Every one of 10,000 servo motors a year is bolted to its machine by this end piece, which also holds the front bearing and the shaft seal. From the mounting face (z = 0, positive into the motor) it meets a 70 mm pilot hole, which it enters by 3 mm, and four M6 screws on a 90 mm circle at 45°, a 35 x 7 mm seal from z = -2.5 to 4.5, a 47 x 14 mm bearing from 8 to 22 whose circlip, up to 13.8 mm from the axis, goes on from the front, a clamp plate on that bearing with four M3 screws on a 57 mm circle at 0°, and at 9.5 an 80 mm square housing with a 74.4 mm bore, joined with liquid sealant. Four M4 screws on an 83 mm circle at 32° enter from the front with heads 7 mm across and 4 mm high, which must stay below the face; the bearing brings 299 N sideways and 167 N forward, and the torque is 4.5 N m, amid splashes.

This piece has seats on both sides and deep hollows, so at this volume I die cast it in A380 with 0.6 mm of stock and turn only the seats, the pilot and the joint faces.

The bearing stands in a hub with a 3.5 mm wall. Its shoulder has a 41 mm bore, so it touches only the outer ring, and the forward thrust runs into the casting itself. A 31 mm throat behind it lets the circlip through before the seal goes in. The hub ends at 21.8 mm, 0.2 mm short of the bearing, so the clamp plate meets the ring first.

Notches 5.5 mm deep sink the M4 heads 1.5 mm below the face and leave 4 mm of metal under them. Pockets in the pilot and a valley round the hub leave a 3 mm floor between them, and curved slots in the face keep the outer walls even for casting.

The model, in FreeCAD:

```python
"""Front flange."""

import FreeCAD as App
import Part
from FreeCAD import Vector
import math

frame = 80
flange_t = 9.5
screw_circle = 83
body_screw_angle = 32  # the M4 body screws form a pinwheel, clear of the M6 screws at 45°
stock = 0.6  # machining stock on the die castings
draft = 1.5
core_draft = 3
lead_in = 0.5
slip = 0.04
SCREWS = {2.5: (4.5, 2.5, 2, 0.45, 2.9), 3: (5.5, 3, 2.5, 0.5, 3.4), 4: (7, 4, 3, 0.7, 4.5)}
body_screw = 4
small_screw = 3
flange_r = 7
pilot_d, pilot_h = 70, 3
bolt_circle, bolt_hole = 90, 6.5
notch_floor = 5.5
notch = [(31, 18.2), (43, 15.9), (43, 29), (31, 26)]  # round a body screw's head, open to the side
pocket_r, pocket_floor, pocket_rib = (21, 32.5), 5, 3
seal_d, seal_w, seal_x = 35, 7, -2.5  # lip seal DIN 3760
throat_d, relief_d, relief_depth = 31, 41, 1.5
front_bearing = (20, 47, 14)  # 6204
front_bearing_x = 8
plate_x = front_bearing_x + front_bearing[2]
plate_nip = 0.2  # the hub ends this far short, so that the plate springs on the outer ring, which may be 0.12 narrow
hub_r, valley_r, valley_floor = 27, 33.5, 8
slot_r, slot_w, slot_angles = 38.5, 3, (44, 69)
spigot_h = 3
plate_circle = 57
plate_boss_d = 7
plate_tap = 9
front_bore = 74.4

origin = Vector(0, 0, 0)
z_axis = Vector(0, 0, 1)


def lean(height, angle=core_draft):
    """How far a drafted wall moves over its height."""
    return height * math.tan(math.radians(angle))


def section(points, inset=0):
    """A closed profile in XY from (u, v) points; a third number rounds that corner. Only convex profiles can be inset."""
    corners = [Vector(p[0], p[1], 0) for p in points]
    nodes = []
    for i, p in enumerate(points):
        corner = corners[i]
        if inset or len(p) == 3:
            to_last = (corners[i - 1] - corner).normalize()
            to_next = (corners[(i + 1) % len(corners)] - corner).normalize()
            half = to_last.getAngle(to_next) / 2
            inward = (to_last + to_next).normalize()
            corner = corner + inward * (inset / math.sin(half))
        if len(p) == 3:
            r = p[2] - inset
            reach = r / math.tan(half)
            middle = corner + inward * (r / math.sin(half) - r)
            nodes.append([corner + to_last * reach, middle, corner + to_next * reach])
        else:
            nodes.append([corner])
    edges = []
    for i, node in enumerate(nodes):
        edges.append(Part.makeLine(nodes[i - 1][-1], node[0]))
        if len(node) == 3:
            edges.append(Part.Arc(*node).toShape())
    return Part.Wire(edges)


def revolved(points):
    """The solid of revolution about Z from (radius, z) points."""
    face = Part.Face(section(points)).rotated(origin, Vector(1, 0, 0), 90)
    return face.revolve(origin, z_axis, 360)


def polar(r, angle, centre=origin):
    """The point at an angle on a circle."""
    a = math.radians(angle)
    return centre + Vector(r * math.cos(a), r * math.sin(a), 0)


def arc(r, start, end, centre=origin):
    """An arc in XY between two angles."""
    return Part.Arc(*[polar(r, a, centre) for a in (start, (start + end) / 2, end)]).toShape()


def four(shape, start=0):
    """Four copies of a shape round the Z axis."""
    return [shape.rotated(origin, z_axis, start + turn) for turn in range(0, 360, 90)]


def drafted(outline, z, height, angle=core_draft):
    """A drafted solid from the plane at z; outline(inset) draws its profile."""
    start = outline(0).translated(Vector(0, 0, z))
    end = outline(lean(abs(height), angle)).translated(Vector(0, 0, z + height))
    return Part.makeLoft([start, end], True, True)


def round_floor(core, z, r):
    """Rounds the end of a core at z, except where it lies outside the flange."""
    return core.makeFillet(r, [e for e in core.Edges if e.CenterOfMass.z > z - 0.01 and e.CenterOfMass.x < frame / 2])


def blind_hole(d, depth, pitch):
    """A tapped hole down from z = 0: the thread at its major diameter, then the tap drill and its point."""
    core, drilled = (d - pitch) / 2, depth + 2 * pitch
    return revolved([(0, 0), (d / 2, 0), (d / 2, -depth), (core, -depth), (core, -drilled), (0, -drilled - lean(core, 20))])


def collar(r, z, height, angle=core_draft):
    """A cast spigot that stands on the face at z: radius r at its end, with draft and a root radius."""
    foot, sunk = r + lean(abs(height), angle), z - math.copysign(0.5, height)
    return revolved([(0, z + height), (r, z + height), (foot, z, 0.8), (foot + 1, z), (foot + 1, sunk), (0, sunk)])


def pocket_outline(inset):
    """A pocket between two ribs at 45° and -45°, with rounded corners."""
    corner = 2
    r = corner - inset
    inner, outer = pocket_r[0] + corner, pocket_r[1] - corner
    a, b = [45 - math.degrees(math.asin((pocket_rib / 2 + corner) / reach)) for reach in (inner, outer)]
    inner_left, outer_left = polar(inner, a), polar(outer, b)
    inner_right, outer_right = polar(inner, -a), polar(outer, -b)
    return Part.Wire([
        arc(outer + r, -b, b),
        arc(r, b, 135, outer_left),
        Part.makeLine(polar(r, 135, outer_left), polar(r, 135, inner_left)),
        arc(r, 135, 180 + a, inner_left),
        arc(inner - r, a, -a),
        arc(r, 180 - a, 225, inner_right),
        Part.makeLine(polar(r, 225, inner_right), polar(r, 225, outer_right)),
        arc(r, 225, 360 - b, outer_right),
    ])


def slot_outline(inset):
    """A slot along an arc, with round ends."""
    r = slot_w / 2 - inset
    start, end = slot_angles
    return Part.Wire([
        arc(slot_r + r, start, end),
        arc(r, end, end + 180, polar(slot_r, end)),
        arc(slot_r - r, end, start),
        arc(r, start + 180, start + 360, polar(slot_r, start)),
    ])


def flange_casting():
    top, nose, hub_end = flange_t + stock, -pilot_h - stock, plate_x + stock
    spigot_r, spigot_end = front_bore / 2 + stock, top + spigot_h
    seat_r, seat_floor = front_bearing[1] / 2 - stock, front_bearing_x + stock
    relief_r, relief_floor = relief_d / 2 - stock, seat_floor - relief_depth
    seal_r, seal_floor, throat_r = seal_d / 2 - stock / 2, seal_x + seal_w - stock, throat_d / 2 - stock
    h = frame / 2
    square = [(-h, -h, flange_r), (h, -h, flange_r), (h, h, flange_r), (-h, h, flange_r)]
    casting = drafted(lambda inset: section(square, inset), top, -(top + stock), draft)
    casting = casting.fuse(collar(pilot_d / 2 + stock, -stock, -pilot_h))
    casting = casting.fuse(collar(spigot_r, top, spigot_h)).removeSplitter()
    # The valley, which leaves the bearing hub standing
    casting = casting.cut(revolved([(0, valley_floor), (valley_r, valley_floor, 1), (valley_r + lean(spigot_end - valley_floor), spigot_end), (0, spigot_end)]))
    hub_h = hub_end - valley_floor
    hub_lean = lean(hub_h, 2)
    hub = collar(hub_r, valley_floor, hub_h, 2)
    boss = Part.makeCone(plate_boss_d / 2 + hub_lean, plate_boss_d / 2, hub_h, Vector(plate_circle / 2, 0, valley_floor))
    x, w = valley_r - 1.5, plate_boss_d / 2 - 1
    rib_corners = [(x - 3, -w), (x + 3, -w), (x + 3, w), (x - 3, w)]
    rib = drafted(lambda inset: section(rib_corners, inset), valley_floor, spigot_h + 1)
    casting = casting.fuse(hub)
    casting = casting.multiFuse(four(boss)).removeSplitter()
    casting = casting.multiFuse(four(rib)).removeSplitter()
    # Cored bores for the seal and the bearing, with the shoulder for its outer ring
    casting = casting.cut(revolved([(0, nose), (seal_r, nose), (seal_r - lean(seal_w), seal_floor, 0.8), (throat_r - 0.2, seal_floor), (throat_r, relief_floor),
                                    (relief_r - 0.2, relief_floor, 0.8), (relief_r, seat_floor), (seat_r - 0.2, seat_floor, 0.8), (seat_r + 0.3, hub_end), (0, hub_end)]))
    # Four pockets in the pilot
    pocket = round_floor(drafted(pocket_outline, nose, pocket_floor - nose), pocket_floor, 1)
    for core in four(pocket):
        casting = casting.cut(core)
    # Cored bolt holes, and four slots in the mounting face that keep the walls even
    bolt_r = bolt_hole / 2 - 0.3
    bolt_core = Part.makeCone(bolt_r - lean(top + stock, 2), bolt_r, top + stock, Vector(bolt_circle / 2, 0, -stock))
    slot = round_floor(drafted(slot_outline, -stock, notch_floor + stock), notch_floor, 0.5)
    for core in four(bolt_core, 45) + four(slot):
        casting = casting.cut(core)
    # Notches for the heads of the body screws
    corners = [(*p, 3.5) if p[0] < frame / 2 else p for p in notch]
    head = round_floor(drafted(lambda inset: section(corners, inset), -stock, notch_floor + stock), notch_floor, 0.5)
    for core in four(head):
        casting = casting.cut(core)
    return casting


pilot_face = [(seal_d / 2 - 2, -pilot_h), (pilot_d / 2 - lead_in, -pilot_h), (pilot_d / 2, lead_in - pilot_h), (pilot_d / 2, 0), (frame * 0.7, 0)]
seal_bore = [(seal_d / 2 + lead_in, -pilot_h), (seal_d / 2, lead_in - pilot_h), (seal_d / 2, seal_x + seal_w), (throat_d / 2 - 2, seal_x + seal_w)]
front_spigot_r = (front_bore - slip) / 2
flange_back = [(front_bearing[1] / 2 - 2, plate_x - plate_nip), (valley_r, plate_x - plate_nip), (valley_r, flange_t + spigot_h), (front_spigot_r - lead_in, flange_t + spigot_h),
               (front_spigot_r, flange_t + spigot_h - lead_in), (front_spigot_r, flange_t), (frame * 0.7, flange_t)]
front_seat = [(front_bearing[1] / 2 + lead_in, plate_x - plate_nip), (front_bearing[1] / 2, plate_x - plate_nip - lead_in), (front_bearing[1] / 2, front_bearing_x),
              (relief_d / 2, front_bearing_x), (relief_d / 2, front_bearing_x - relief_depth), (throat_d / 2, front_bearing_x - relief_depth), (throat_d / 2, seal_x + seal_w - 1)]


def turned_off(face, z):
    """What the lathe takes away between a turned face and the plane at z."""
    return revolved([(face[0][0], z), *face, (face[-1][0], z)])


def bored_out(face, z):
    """What a boring bar that enters from the plane at z takes away."""
    return revolved([(0, z), (face[0][0], z), *face, (0, face[-1][1])])


flange = flange_casting()
for cut in (turned_off(pilot_face, -10), bored_out(seal_bore, -10), turned_off(flange_back, 30), bored_out(front_seat, 30)):
    flange = flange.cut(cut)
bolt = Part.makeCylinder(bolt_hole / 2, 40, Vector(bolt_circle / 2, 0, -10))
screw = Part.makeCylinder(SCREWS[body_screw][4] / 2, 40, Vector(screw_circle / 2, 0, -10))
tapped = blind_hole(small_screw, plate_tap, SCREWS[small_screw][3]).translated(Vector(plate_circle / 2, 0, plate_x - plate_nip))
for hole in four(bolt, 45) + four(screw, body_screw_angle) + four(tapped):
    flange = flange.cut(hole)

result = flange.removeSplitter()
Part.show(result)
```
